A toy crane's hoist cord changes direction at the mast head and at the jib's tip. Design the pulley for both places.

The cord is 0.8 mm braided polyester, pulled with 2 N at most, so the pulley never sees more than 4 N. It turns slowly, below 30 rpm, indoors.

The pulley is fixed to a cross axle, 4.78 mm over the tips with arms of 1.8 mm, which turns in the neighbouring beams. Along the axle there is 8.2 mm between the parts on either side. At the tip another roller, 11.5 mm in diameter, turns on a parallel axis 16 mm away.

A slack cord must not jump off or jam beside the groove. A child slides the axle in by hand. Yearly need: 40,000.

The roller 16 mm away leaves a radius of 10.25 mm. I take 17.5 mm diameter, which keeps 1.5 mm between the two.

The groove's root is 11 mm in diameter, so a slack cord has to climb 3.25 mm to escape. The groove is 0.84 mm wide at the root, just over the cord, and opens to 2.2 mm at the rim to catch it.

The hub is 7.8 mm long and fills the 8.2 mm gap with 0.2 mm at each side, so no spacers are needed. Its cross hole pinches two tips of the axle by 0.04 mm and clears the other two, so the hub can spring and a child can push the axle in.

Four newtons ask little, so it is moulded in ABS. The 6 mm wide disc is dished 1.4 mm on both faces between six spokes, to avoid a thick section. Two side jaws form the groove, and the gate sits on the hub, away from the cord.

CAD program (FreeCAD, mm):

```python
"""Pulley."""

import math
import FreeCAD as App
import Part
from FreeCAD import Vector

M = 8  # hole pitch
BEAM_T = 7.8
DRAFT = 0.6
LEAN = math.tan(math.radians(DRAFT))
AXLE_D, AXLE_ARM = 4.78, 1.8  # the system's axle of 4.8, less its running clearance
AXLE_GRIP, AXLE_PLAY, AXLE_RELIEF = 0.04, 0.03, 0.14  # a cross hole pinches two tips, and clears the flanks and the other tips, so that a hand slides the axle in
BUSH_D = 7.4
PULLEY_D = 17.5
PULLEY_GROOVE = 11

Z = Vector(0, 0, 1)


def section(*points):
    """Face in the XZ plane."""
    corners = [Vector(x, 0, z) for x, z in points]
    return Part.Face(Part.makePolygon(corners + corners[:1]))


def revolved(*points):
    return section(*points).revolve(Vector(0, 0, 0), Z, 360)


def cross_arm(length, tip_d):
    """One slot of the cross hole, along y, with round tips."""

    def flank(size):
        near, mouth = size / 2, size / 2 + LEAN * (length / 2 - 1)
        return [(mouth, -length / 2), (near, -1), (near, 1), (mouth, length / 2)]

    side = flank(AXLE_ARM + AXLE_PLAY)
    slot = section(*side, *[(-x, z) for x, z in reversed(side)])
    slot.translate(Vector(0, -M / 2, 0))
    tips = revolved((0, -length / 2), *flank(tip_d), (0, length / 2))
    return slot.extrude(Vector(0, M, 0)).common(tips)


def cross_hole(length):
    """A cross hole along z that opens out by the draft toward both mouths. The ends of the slot along x grip, those on y leave the hub room to spring oval, and the flanks take the torque."""
    grip = cross_arm(length, AXLE_D - AXLE_GRIP).rotated(Vector(0, 0, 0), Z, 90)
    relief = cross_arm(length, AXLE_D + AXLE_RELIEF)
    return grip.fuse(relief).removeSplitter()


d = PULLEY_D
groove = PULLEY_GROOVE

r, root = d / 2, groove / 2
half = 3
hub_r = BUSH_D / 2 - 0.3
dish = 1.4

side = [(root, 0.42), (r - 1, 0.65), (r, 1.1), (r, half), (0, half)]
wheel = revolved(*side, *[(x, -z) for x, z in reversed(side)])

for z in (-half, half - dish):  # dished between six spokes
    base = Vector(0, 0, z)
    pocket = Part.makeCylinder(r - 1.1, dish, base)
    pocket = pocket.cut(Part.makeCylinder(hub_r, dish, base))
    for i in range(6):
        spoke = Part.makeBox(r, 1.1, dish, Vector(0, -1.1 / 2, z))
        pocket = pocket.cut(spoke.rotated(Vector(0, 0, 0), Z, i * 60))
    wheel = wheel.cut(pocket)

wheel = wheel.fuse(Part.makeCylinder(hub_r, BEAM_T, Vector(0, 0, -BEAM_T / 2))).removeSplitter()
wheel = wheel.cut(cross_hole(BEAM_T))

result = wheel.removeSplitter()
Part.show(result)
```
